The moving end of an energy chain hangs under a sliding table, beyond a carriage beam that the table passes over. Design the piece that reaches out to it. The datum is the centre line of the underside of the table's cross tube, which is 100 mm wide. The beam below spans from 6 mm behind that line to 69 mm ahead of it, its top 20 mm below the tube. The chain is fixed to a block 50 mm wide, 140 mm long and 25 mm high, centred 149 mm ahead, whose underside must lie 31 mm below the tube. The chain pulls with up to 100 N. An earth terminal needs a flat spot above the block. One goes into each machine, 60 a year.

Between the tube's underside and the top of the block there are 31 - 25 = 6 mm, so a flat 6 mm plate fills the space and passes 14 mm above the beam. It is S235, laser cut and welded under the tube.

The plate starts at the tube's centre line, which gives 50 mm of lap, and ends 229 mm out, 10 mm past the block, where there is room for a weld. It is as wide as the block, 50 mm. As a cantilever it carries 100 N on 99 mm from the tube's edge: 9,900 / (50 × 6² / 6) = 33 MPa, so it needs no rib. Its top stays plain for the earth stud.

CAD program (build123d, mm):

```python
"""Clamp shelf.

The origin is the middle of the block's top, y points ahead and z up: the tube's centre line lies at y = -149.3, its underside at z = 6.
"""

from build123d import *

CROSS_BEAM = (75, 150, 5)
TRACK_Y = 800
TRACK_BAR = 30
BEAM_INNER = TRACK_Y - TRACK_BAR - CROSS_BEAM[0]
CABLE_TRAY = (1180, 160, 3)
CLAMP_SHELF_T = 6
LOOP_Y = CABLE_TRAY[1] / 2 - BEAM_INNER
MEMBER = (100, 60, 5)
PAD = (60, 150, 12)
PAD_PLAY = 0.3
PAD_SHIM = 2  # chosen at assembly, from 0.5 to 4
ROLLER_MEMBER = TRACK_Y + PAD_PLAY + PAD[2] + PAD_SHIM - MEMBER[0] / 2


def outline(corners):
    """A polygon; a corner with a third number is rounded to that radius."""
    with BuildSketch() as sketch:
        Polygon(*[c[:2] for c in corners], align=None)
        for x, y, radius in (c for c in corners if len(c) == 3):
            fillet(sketch.vertices().sort_by_distance((x, y, 0))[0], radius)
    return sketch.sketch


def plate(shape, thickness, holes=()):
    """A flat piece on z = 0, with round holes (x, y, diameter)."""
    with BuildPart() as part:
        with BuildSketch():
            add(shape)
            for x, y, d in holes:
                with Locations((x, y)):
                    Circle(d / 2, mode=Mode.SUBTRACT)
        extrude(amount=thickness)
    return part.part


CLAMP_SHELF_Y = (-ROLLER_MEMBER - LOOP_Y, CABLE_TRAY[1] / 2)  # both ends, from the middle of the block

shape = outline([(x, y, 3) for x, y in ((-25, CLAMP_SHELF_Y[0]), (25, CLAMP_SHELF_Y[0]), (25, CLAMP_SHELF_Y[1]), (-25, CLAMP_SHELF_Y[1]))])

result = plate(shape, CLAMP_SHELF_T)
```
